Spilled reagents, 70% ethanol and rinsing water must run to one drain in the floor of a laboratory fridge's cold room, which is kept at 0 to +16 °C and backed by poured foam. Heights count from the floor's level at the walls, x from the centre line and y back from its front: there the edge enters a sealant-filled channel 8 deep, open from 1.5 below to 4.5 above. A folded stainless wall, to which the floor must join watertight, has outer faces at x ±273.1 and y 696.6, rear corners of 10.6 outside radius and a lower edge 10 up; the drain tube, 17.4 thick under a flange 28 across and 1.6 high, drops in at x 0, y 238.5, and 2,000 floors are needed a year.

Water has to find the drain from every corner, so the floor is a shallow dish. Stainless 304 of 0.6 stands the ethanol and welds to the wall. One draw in a press forms the slopes, sump and rim together.

A strip 10 wide stays level along the front, so that edge lies straight in its channel. Behind it the floor falls 5 to the drain, which is 1.2% even on the long run from the rear.

The sump is 2 deep and 54 across at its bottom. It sinks the tube's 1.6 flange below the floor, where it would otherwise dam the water. A few millilitres stay round the flange and must be wiped out. Under a dry flange they would seep through the 0.1 gap round the tube into the foam, so the flange is bedded in a ring of neutral-cure silicone, which stands the ethanol, before the foam is poured. The ring is pressed down to 0.3 or less, since the flange has only 0.4 to spare below the floor.

The rim rises 24 on three sides, outside the wall. This gives a 14 lap for a seam weld, and water running down the wall lands in the dish. The floor meets the rim in a radius of 8, which a cloth can follow.

The part in build123d (millimetres):

```python
"""Liner floor. Here y counts from the middle of the cabinet's depth; the brief's y 0 is LINER_FRONT, at -338.5."""

from build123d import *

W = 697
D = 867
X, FRONT, BACK = W / 2, -D / 2, D / 2
FACE = FRONT + 83  # the cabinet's front, on which the gasket seals
Z_BASE, Z_DECK = 150, 1852
T_LINER = 0.6
WALL = 76
COVE = 10
LINER_X, LINER_FRONT, LINER_BACK, Z_FLOOR, Z_CEILING = X - WALL, FACE + 12, BACK - WALL, Z_BASE + WALL, Z_DECK - WALL
DRAIN_Y, SUMP_D, SUMP_DEPTH, FLOOR_RIM, PORT_HOLE, DIMPLE_Y, DIMPLE_D = -100, 70, 2, 24, 17.6, -310, 18
FLOOR_FALL = 5
LAMP_Y = -280
TO_FRONT = (90, 0, 0)
HIGH = (Align.CENTER, Align.CENTER, Align.MAX)
LINER = Pos(0, 0, Z_FLOOR)
SLEEVES = [Pos(0, DRAIN_Y, Z_FLOOR - FLOOR_FALL - SUMP_DEPTH), Location((-200, LINER_BACK, 1240), TO_FRONT), Pos(150, LAMP_Y, Z_DECK)]  # drain, sensor port, lamp lead


def pierce(place, seats, d, depth=20):
    """Holes on the axes of the seats, in the piece that is being built and that stands at place."""
    with Locations(*[place.inverse() * s for s in seats]):
        Cylinder(d / 2, 2 * depth, mode=Mode.SUBTRACT)


def liner_room(out, under, front=LINER_FRONT):
    """The cold room, grown by out at the walls and by under at the floor and its sump; z = 0 is the floor."""
    with BuildPart() as p:
        with Locations((0, LINER_BACK + out, -under)):
            Box(2 * (LINER_X + out), LINER_BACK + out - front, Z_CEILING - Z_FLOOR + under, align=(Align.CENTER, Align.MAX, Align.MIN))
        fillet(p.edges().filter_by(Axis.Z).group_by(Axis.Y)[-1], COVE + out)
        fillet(p.edges().group_by(Axis.Z)[0].sort_by(Axis.Y)[1:], COVE - 2 + under)
        with BuildSketch(Plane.XY.offset(-under)), Locations((0, (LINER_FRONT + LINER_BACK) / 2)):
            Rectangle(2 * (LINER_X - COVE), LINER_BACK - LINER_FRONT - 2 * COVE)
        with BuildSketch(Plane.XY.offset(-under - FLOOR_FALL)), Locations((0, DRAIN_Y)):
            Rectangle(SUMP_D + 6, SUMP_D + 6)
        loft(ruled=True)
        with Locations((0, DRAIN_Y, -under - FLOOR_FALL)):
            Cone(SUMP_D / 2 - 8, SUMP_D / 2, SUMP_DEPTH, align=HIGH)
        with Locations((0, DIMPLE_Y, 0.5 - under)):
            Cone(DIMPLE_D / 2 + 2, DIMPLE_D / 2 - 4, 2, align=HIGH, mode=Mode.SUBTRACT)
    return p.part


with BuildPart() as p:
    add(liner_room(2 * T_LINER, T_LINER, LINER_FRONT + 0.2))
    add(liner_room(T_LINER, 0), mode=Mode.SUBTRACT)
    split(bisect_by=Plane.XY.offset(FLOOR_RIM), keep=Keep.BOTTOM)
    pierce(LINER, SLEEVES[:1], PORT_HOLE)  # the tube's flange is bedded in silicone round this hole

result = p.part
```
